A cabinet door is a 1.2 mm steel pan, 1398 mm high, that presses on a soft gasket. One upright stiffener inside it runs beside the lock and another beside the hinges. Heights are from the door's middle.

- The gasket pushes on the door's long edge with 0.05 N/mm. It is squeezed by only 2.5 mm, so the edge may bow by 0.5 mm at most.
- On the lock side the door is held at its middle and 686 mm above and below.
- Room: 33 mm to either side of the stiffener's centre line; up to 657 mm above the middle and 631 mm below.
- A cable clip with an M5 screw sits 434 mm above the middle, on the side facing the cabinet. The screw goes in from that side.
- The door's outer face must show no fastener.
- 1,000 a year, for indoor use.

What counts here is stiffness over the 686 mm between latch points. A top-hat section gets it from thin sheet: 1.2 mm DC01, 14 mm high, with a 26 mm crown and two 13 mm feet. Its second moment is about 2,820 mm⁴. Even without help from the door's skin it bows by 5 × 0.05 × 686⁴ / (384 × 210,000 × 2,820) = 0.24 mm, under half of what is allowed.

The feet are spot welded to the pan, so no screw shows outside. Overall the section is 52 mm wide in a space of 66 mm. Its length of 1240 mm ends 11 mm short of the lower limit.

A 6.4 mm hole in the crown, 434 mm above the middle, takes a pressed-in M5 nut for the cable clip. Both stiffeners have the hole, so there is only one part to make.

It is laser cut and folded on a long brake, feet and then crown, and powder coated with the door, the nut masked.

The model, in CadQuery:

```python
"""Door stiffener, lying on its feet. Origin: the door's middle height; +y is up the door, +z points into the cabinet."""

import cadquery as cq

HEIGHT = 1500
PLINTH_H = 100
BODY_H = HEIGHT - PLINTH_H
DOOR_SILL = 2
DOOR_H = BODY_H - DOOR_SILL
DOOR_Z = HEIGHT - DOOR_H / 2
STIFFENER_L = 1240
STIFFENER_HAT = (26, 14, 13)
SHELL = 1.2
DOOR_CLIP_Z = 1235
CLINCH = {4: (5.4, 7.9, 2), 5: (6.4, 8.7, 2), 6: (8.7, 11, 4)}  # press-in nuts by thread size: hole, body, height


def hat(crown, height, foot, t):
    """Top-hat section that stands on its feet."""
    half = crown / 2
    inner, outer = t, 2 * t  # bend radii
    return (
        cq.Workplane("XZ")
        .moveTo(0, height)
        .hLineTo(half - outer)
        .tangentArcPoint((outer, -outer))
        .vLineTo(t + inner)
        .tangentArcPoint((inner, -inner))
        .hLineTo(half + foot)
        .vLineTo(0)
        .hLineTo(half - t + outer)
        .tangentArcPoint((-outer, outer))
        .vLineTo(height - t - inner)
        .tangentArcPoint((-inner, inner))
        .hLineTo(0)
        .mirrorY()
    )


clip_hole = (
    cq.Workplane("XY")
    .center(0, DOOR_CLIP_Z - DOOR_Z)
    .circle(CLINCH[5][0] / 2)
    .extrude(STIFFENER_HAT[1])
)

stiffener = hat(*STIFFENER_HAT, SHELL).extrude(STIFFENER_L / 2, both=True).cut(clip_hole)

result = stiffener
```
